A robot's hand needs a fixed, padded pusher that nudges workpieces into place without marking them. Take x along the tool axis from the flange and z across it: the pusher mounts on a flat side of the hand covering x = 14 to 40 mm and z = 0 to −30 mm, with M5 threads 9.5 mm deep at x = 26 mm, z = −8 and −20 mm, and its bare end lies at x = 8, z = −148 mm, pointing outward and 18° back towards the wrist. A bought rubber grip, 52 mm deep inside for a flat bar of 18 × 12 mm, is pushed over that end, which must take 50 N from any side in a shop with coolant splash. The yearly quantity is 1,500.

The rubber grip settles the section: 12 mm plate, 18 mm wide at the tip. The straight tip is 62 mm long, so the 52 mm grip seats fully before the bend begins. The mounting end widens from 18 to 19 mm across the flat and stays inside it.

A push square to the plate is the worst case, because the plate is thinnest that way. At the outer screw hole, 128 mm from the tip, 13.2 mm of width is left: 50 × 128 / 317 mm³ = 20 MPa. 6061-T6 has ample reserve, and a light arm leaves more of the payload for parts.

Two M5 screws at z = −8 and −20 mm fix it and stop it from swivelling. The outline is laser-cut and the holes are drilled in a jig. Tumbling takes off the edges that would cut the rubber, and anodising protects against coolant.

The part in CadQuery (millimetres):

```python
"""Right prong: the pusher, drawn lying flat. x runs along the tool axis from the flange, y is the brief's z, and the face on z = 0 lies on the hand."""

from math import cos, radians, sin

import cadquery as cq

CLEARANCE = {5: 5.5}


def polar(r, angle):
    return r * cos(radians(angle)), r * sin(radians(angle))


FINGER_THICK = 12
ARM_HOLES = [(26, 8), (26, 20)]  # screw holes: x, and distance across from the tool axis
RIGHT_TIP = ((8, -148), -108)
TIP_HALF = 9
CORNER = 3


def tip(end, angle, length=62):
    """The four corners of a straight tip."""
    plane = cq.Plane(origin=(*end, 0), xDir=(*polar(1, angle), 0), normal=(0, 0, 1))
    corners = [(-length, -TIP_HALF), (0, -TIP_HALF), (0, TIP_HALF), (-length, TIP_HALF)]
    return [plane.toWorldCoords(p).toTuple()[:2] for p in corners]


result = (
    cq.Workplane("XY")
    .polyline([(35, -1), (17, -1), (17, -52), *tip(*RIGHT_TIP), (37, -56)])
    .close()
    .extrude(FINGER_THICK)
    .edges("|Z")
    .fillet(CORNER)
    .faces(">Z")
    .workplane(origin=(0, 0, FINGER_THICK))
    .pushPoints([(x, -z) for x, z in ARM_HOLES])
    .hole(CLEARANCE[5])
)
```
